A household cleaning robot of about 2.8 kg, water included, drives on two of these, each carrying a soft tyre. All distances run from the gearcase's face towards the robot's middle.

- Axle: a hexagon 6.4 mm across flats, from 6.2 to 13 mm, tapering to 6.28. Its end has a pilot hole for a 2.9 mm thread-forming screw with a 5.5 mm head.
- Around the axle the gearcase has a bearing boss, 15.8 mm across at the face, 15.4 at its end, 6 mm long. Hair must not wind its way into it.
- Tyre: thermoplastic rubber, 66 mm across, from 2 to 18 mm. Its bore is 59 mm on the gearcase side and 58.2 on the other.
- The housing's wall begins at 19.9 mm.
- Torque 0.24 N m in use, 0.8 N m stalled; up to 27 N on the tread.
- Hair, dust and damp floors.
- 120,000 a year.

The stalled torque sizes the hub. On a 6.6 mm long hexagon, 0.8 N m presses the six half-flats with about 12 MPa. ABS yields near 40, so it will do, and thermoplastic rubber can be moulded straight onto it. At 120,000 a year I injection mould it in two halves. The tyre's tapered seat is then also the rim's draft.

Against hair, the web has a cup that reaches 3.4 mm over the bearing boss, with 0.7 mm of air round it and 0.4 mm at its end. Hair has to turn twice to reach the bush.

The web is 1.8 mm thick and lies close to the gearcase. Six ribs, 1.2 mm thick, brace it between cup and rim, so no section is thick enough to sink. The hexagonal socket tapers with the axle and keeps 0.1 mm of play across the flats. Its 2 mm floor is clamped against the axle's end by the screw.

The part in build123d (millimetres):

```python
"""Wheel, about its axle. z = 0 is the gearcase's face; z points away from the robot's middle, so distances towards the middle are negative."""

import math
from build123d import *

DRAFT = 0.5
WALL = 2.0
LARGE = {"d": 2.9, "length": 9.5, "pilot": 2.3, "clear": 3.2, "boss": 6.0, "head": 5.5, "depth": 8.5}
WHEEL_W = 16
WHEEL_Y = 106
RIM_SEAT_R = 29.5
RIM_TAPER = 0.4
ARM_Y = 116
BUSH, AXLE_HEX, AXLE_END = (8, 12, 8), 6.4, -13
SIDE = Plane.XZ
CUT = Mode.SUBTRACT


def polar(r, angle, at=(0, 0)):
    return at[0] + r * math.cos(math.radians(angle)), at[1] + r * math.sin(math.radians(angle))


def shape(*corners):
    """A polygon; a corner (x, y, radius) is rounded."""
    points = [c[:2] for c in corners]
    if sum(a[0] * b[1] - a[1] * b[0] for a, b in zip(points, points[1:] + points[:1])) < 0:
        points.reverse()
    with BuildSketch() as s:
        Polygon(*points, align=None)
        for x, y, r in (c for c in corners if len(c) == 3 and c[2]):
            fillet(s.vertices().sort_by_distance((x, y, 0))[0], r)
    return s.sketch


def rect(x0, x1, y0, y1, r=0):
    return shape((x0, y0, r), (x1, y0, r), (x1, y1, r), (x0, y1, r))


def hexagon(flats):
    return shape(*[polar(flats / math.sqrt(3), 60 * k) for k in range(6)])


def prism(outline, z0, z1, draft=DRAFT, on=Plane.XY):
    """The outline, or a list of them, drawn from z0 to z1; it narrows on the way by the draft."""
    base, solids = on.offset(z0), []
    for face in (f for o in (outline if isinstance(outline, list) else [outline]) for f in o.faces()):
        solid = Solid.extrude(base * face, on.z_dir * (z1 - z0))
        if draft:
            walls = [f for f in solid.faces() if abs(f.normal_at().dot(on.z_dir)) < 0.01]
            solid = solid.draft(walls, Plane(base.origin, z_dir=on.z_dir * (z1 - z0)), draft)
        solids.append(solid)
    return solids[0] if len(solids) == 1 else solids


def pad(outline, z0, z1, draft=DRAFT, on=Plane.XY):
    add(prism(outline, z0, z1, draft, on))


def pocket(outline, z0, z1, draft=DRAFT, on=Plane.XY):
    add(prism(outline, z0, z1, draft, on), mode=CUT)


def spun(profile, at=(0, 0), on=Plane.XY, start=0, arc=360):
    """A profile of (radius, height) corners revolved about the plane's normal."""
    return on * (Pos(*at) * Rot(0, 0, start) * Solid.revolve(SIDE * shape(*profile).face(), arc, Axis.Z))


def turn(profile, places=((0, 0),), on=Plane.XY, start=0, arc=360, mode=Mode.ADD):
    add([spun(profile, at, on, start, arc) for at in places], mode=mode)


def pin(places, d, z0, z1, draft=DRAFT, on=Plane.XY, mode=Mode.ADD):
    turn([(0, z0), (d / 2, z0), (d / 2 - abs(z1 - z0) * math.tan(math.radians(draft)), z1), (0, z1)], places, on, mode=mode)


def holes(places, d, z0, z1, draft=0, on=Plane.XY):
    pin(places, d, z0, z1, draft, on, CUT)


WHEEL_Z = (WHEEL_Y - WHEEL_W / 2 - ARM_Y, WHEEL_Y + WHEEL_W / 2 - ARM_Y)

(z0, z1), r, cup, floor = WHEEL_Z, RIM_SEAT_R, BUSH[1] / 2 + 2.4, WALL - BUSH[2] - 0.4
with BuildPart() as wheel:
    turn([(r, z1), (r - RIM_TAPER, z0), (r - 1.9, z0), (r - 2.2, z1 - 2.4), (cup + 1.9, z1 - 2.4), (cup + 1.8, floor - 1.8), (5.6, floor - 1.8), (5.5, AXLE_END - WALL), (0, AXLE_END - WALL),
          (0, floor), (cup, floor), (cup + 0.1, z1 - 0.6), (r - 3.6, z1 - 0.6), (r - 3, z1)])
    pad([Rot(0, 0, 60 * k + 30) * rect(cup + 1, r - 1, -0.6, 0.6) for k in range(6)], z1 - 2.3, floor - 1.7)
    pocket(hexagon(AXLE_HEX + 0.1), floor, AXLE_END)
    holes([(0, 0)], LARGE["clear"], AXLE_END, AXLE_END - WALL)

result = wheel.part
```
